In a grill's lid latch, a lever shaped as a channel straddles a smaller channel and turns on this pin.
- Lever: 17 mm over its cheeks, each 1.2 mm thick. One cheek has a 3.2 mm hole, the other 2.3 mm.
- Base, between the cheeks: 14 mm over its ears, each 1.2 mm thick, with 3.2 mm holes.
- The pin turns with the lever. It is fitted last, from the side with the larger hole, and must not come out.
- The lever has to stay free: fixing the pin must not squeeze its cheeks together.
- Pull: 150 N across the pin, shared by both sides.
- Outdoors; three per grill, 300,000 a year.

Free movement after riveting is the point here, so the pin has a shoulder. The 3 mm shank is 15.8 mm long and ends against the inner face of the far cheek. Only a 2.2 mm tail goes through that cheek, and it is upset outside to 3.6 mm. The rivet then clamps 1.2 mm of steel between shoulder and tail, and the other cheek is not drawn in.

At the near end a head 5 mm across and 1 mm thick, with a small chamfer, covers the 3.2 mm hole.

The pin is headed from C10C wire, which is soft enough to upset, and nickel plated. The tail is the weakest section: 75 N on 3.8 mm² is 20 MPa.

CAD program (OpenSCAD, mm):

```openscad
// Latch pin. A shoulder rivet, as set in the lever's far cheek.

$fn = 96;

LATCH_T = 1.2;
LEVER_W = 17;
PIN_D = 3;
PIN_TAIL_D = 2.2;
PIN_HEAD_D = 5;
PIN_HEAD_H = 1;
PIN_HEAD_CHAMFER = 0.3;
PIN_SET_D = 3.6;

eps = 0.01;

module head() {
    hull() {
        cylinder(d = PIN_HEAD_D, h = PIN_HEAD_H - PIN_HEAD_CHAMFER);
        cylinder(d = PIN_HEAD_D - 2 * PIN_HEAD_CHAMFER, h = PIN_HEAD_H);
    }
}

module shank() {
    translate([0, 0, -(LEVER_W - LATCH_T)])
        cylinder(d = PIN_D, h = LEVER_W - LATCH_T + eps);
}

module tail() {
    translate([0, 0, -LEVER_W - eps])
        cylinder(d = PIN_TAIL_D, h = LEVER_W);
}

module set_head() {
    translate([0, 0, -LEVER_W - PIN_HEAD_H])
        cylinder(d = PIN_SET_D, h = PIN_HEAD_H);
}

union() {
    head();
    shank();
    tail();
    set_head();
}
```
